- Leads four cables of 6 mm through the hollow centre of a robot's forearm drive and keeps them off the fast-turning shaft.
- Datum: flat seat on the drive's slow output; distances run back from it along the axis.
- Seat: four M4 threads on Ø62 mm, in a recess of Ø110.
- The fast shaft and its pulley have a bore of 36 mm, from 2 to 81 mm behind the seat. Screw heads turn as far as 85 mm.
- Shaft speed: up to 1,460 rpm. The output turns 170° each way, and the cables twist and slide a little.
- In front of the seat, 10 mm is free.
- Yearly need: 300.

The cables must never touch a shaft at 1,460 rpm, so the sleeve is fixed to the slow output and turns with the cables' far end. It has to cover everything that spins: the last screw heads end at 85 mm, and the tube is 100 mm long.

Its outside is 34 mm in a 36 mm bore, a gap of 1 mm all round. With a 3 mm wall the bore is 28 mm, while a bundle of four such cables is about 15 mm across, so they can shift as they twist. Both mouths are chamfered.

A flange of Ø72 × 4 mm holds it with four M4 screws. Tube and flange are turned from one aluminium bar, so they run true to each other without a joint; the screw holes are drilled in a jig.

The model, in build123d:

```python
"""J4 cable sleeve."""

import math
from collections import namedtuple
from build123d import *

FLOOR = Location()  # the origin, where a piece is placed unless told otherwise
LEAD_IN = 0.5
PITCH = {3: 0.5, 4: 0.7, 5: 0.8, 6: 1, 8: 1.25, 10: 1.5, 12: 1.75, 16: 2, 32: 1.5}
CLEARANCE = {3: 3.4, 4: 4.5, 5: 5.5, 6: 6.6, 8: 9, 10: 11, 16: 18}
BUTTON = "ISO7380"
J4_LENGTH = 34
J4_SEAT_X = -179
SLEEVE_D, SLEEVE_BORE, SLEEVE_FLANGE, SLEEVE_CIRCLE, SLEEVE_LENGTH = 34, 28, 72, 62, 100
WAYS = {"+X": (1, 0, 0), "-X": (-1, 0, 0), "+Y": (0, 1, 0), "-Y": (0, -1, 0), "+Z": (0, 0, 1), "-Z": (0, 0, -1)}
Holes = namedtuple("Holes", "places d depth kind fine mouth", defaults=[None, None])
Screws = namedtuple("Screws", "standard d length grip places")  # places: under the heads


def facing(way, x=0, y=0, z=0):
    """A place whose z points that way."""
    return Plane((x, y, z), x_dir=(0, 1, 0) if way[1] == "X" else (1, 0, 0), z_dir=WAYS[way]).location


def polar(radius, angle):
    return radius * math.cos(math.radians(angle)), radius * math.sin(math.radians(angle))


def spots(place, points):
    return [place * Pos(x, y) for x, y in points]


def ring(place, circle, count, start=0):
    return spots(place, [polar(circle / 2, start + 360 * k / count) for k in range(count)])


def passing(screws, mount=FLOOR, depth=None):
    """Clearance holes for the screws, in a piece that sits at mount."""
    return Holes([mount.inverse() * p for p in screws.places], CLEARANCE[screws.d], depth or screws.grip + 1, "plain")


def pitch(holes):
    return holes.fine or PITCH[holes.d]


def pilot(holes):
    """Diameter and depth of the hole that is drilled first."""
    if holes.kind.startswith("tapped"):
        return math.ceil(10 * (holes.d - pitch(holes)) - 0.5) / 10, holes.depth + 2 * pitch(holes)
    return (holes.d - 0.2, holes.depth + 0.5) if holes.kind == "reamed" else (holes.d, holes.depth)


J4_SEAT = facing("-X", J4_SEAT_X)
SLEEVE_SEAT = J4_SEAT * Pos(0, 0, J4_LENGTH - 2)
SLEEVE_SCREWS = Screws(BUTTON, 4, 10, 4, ring(SLEEVE_SEAT * Pos(0, 0, 4), SLEEVE_CIRCLE, 4))


def rounded(*points):
    """A face through corners (x, y) or (x, y, radius)."""
    turns = []
    for before, corner, after in zip(points[-1:] + points[:-1], points, points[1:] + points[:1]):
        at, radius = Vector(*corner[:2]), corner[2] if len(corner) > 2 else 0
        back, on = (Vector(*before[:2]) - at).normalized(), (Vector(*after[:2]) - at).normalized()
        half = math.radians(back.get_angle(on)) / 2
        turns.append((at + back * (radius / math.tan(half)), at + (back + on).normalized() * (radius / math.sin(half) - radius), at + on * (radius / math.tan(half))))
    return closed(turns)


def closed(turns):
    """A face bounded by arcs (start, middle, end) and the straights between them."""
    edges = []
    for (start, middle, end), following in zip(turns, turns[1:] + turns[:1]):
        if (end - start).length > 1e-6:
            edges.append(Edge.make_three_point_arc(start, middle, end))
        if (following[0] - end).length > 1e-6:
            edges.append(Edge.make_line(end, following[0]))
    face = Face(Wire(edges))
    return face if face.normal_at().Z > 0 else -face


def revolved(points, place=FLOOR, mode=Mode.ADD):
    """Revolves a half section of corners (diameter, z) or (diameter, z, radius) about z of the place."""
    with BuildPart() as feature:
        revolve(Plane.XZ * rounded(*[(p[0] / 2, *p[1:]) for p in points]), Axis.Z)
    add(place * feature.part, mode=mode)


def steps(start, *lands, inside=False, chamfer=LEAD_IN):
    """A turned contour (diameter, z) through lands (diameter, where it ends), with a chamfer on each corner that stands out."""
    sign, points = -1 if inside else 1, []
    for k, (d, end) in enumerate(lands):
        free = [not 0 <= j < len(lands) or sign * (d - lands[j][0]) > 2 * chamfer for j in (k - 1, k + 1)]
        points += [(d - sign * 2 * chamfer, start), (d, start + chamfer)] if free[0] else [(d, start)]
        points += [(d, end - chamfer), (d - sign * 2 * chamfer, end)] if free[1] else [(d, end)]
        start = end
    return points


def turned(outside, inside=None, place=FLOOR, mode=Mode.ADD):
    revolved(outside + (inside[::-1] if inside else [(0, outside[-1][1]), (0, outside[0][1])]), place, mode)


def drilled(*patterns):
    drills = []
    for holes in patterns:
        core, depth = (holes.d, holes.depth) if holes.kind == "tapped through" else pilot(holes)
        core = holes.d if holes.kind == "reamed" else core
        neck = [(holes.d, -holes.depth), (core, -holes.depth)] if core < holes.d else []
        with BuildPart() as drill:
            revolved([(0, 0.1), (holes.d, 0.1), *neck, (core, -depth), (0, -depth - 0.3 * core)])
            if holes.mouth:
                revolved([(0, 3), (holes.mouth + 6, 3), (0, -holes.mouth / 2)])
        drills += [place * drill.part for place in holes.places]
    add(drills, mode=Mode.SUBTRACT)


Turning = namedtuple("Turning", "outside inside")


def hollow(start, *lands):
    return steps(start, *lands, inside=True)


CABLE_SLEEVE = Turning(steps(-SLEEVE_LENGTH, (SLEEVE_D, 0), (SLEEVE_FLANGE, 4)), hollow(-SLEEVE_LENGTH, (SLEEVE_BORE, 4)))
SLEEVE_HOLES = [passing(SLEEVE_SCREWS, SLEEVE_SEAT)]
blank = CABLE_SLEEVE
holes = SLEEVE_HOLES

with BuildPart() as piece:
    turned(*blank)
    if holes:
        drilled(*holes)

result = piece.part
```
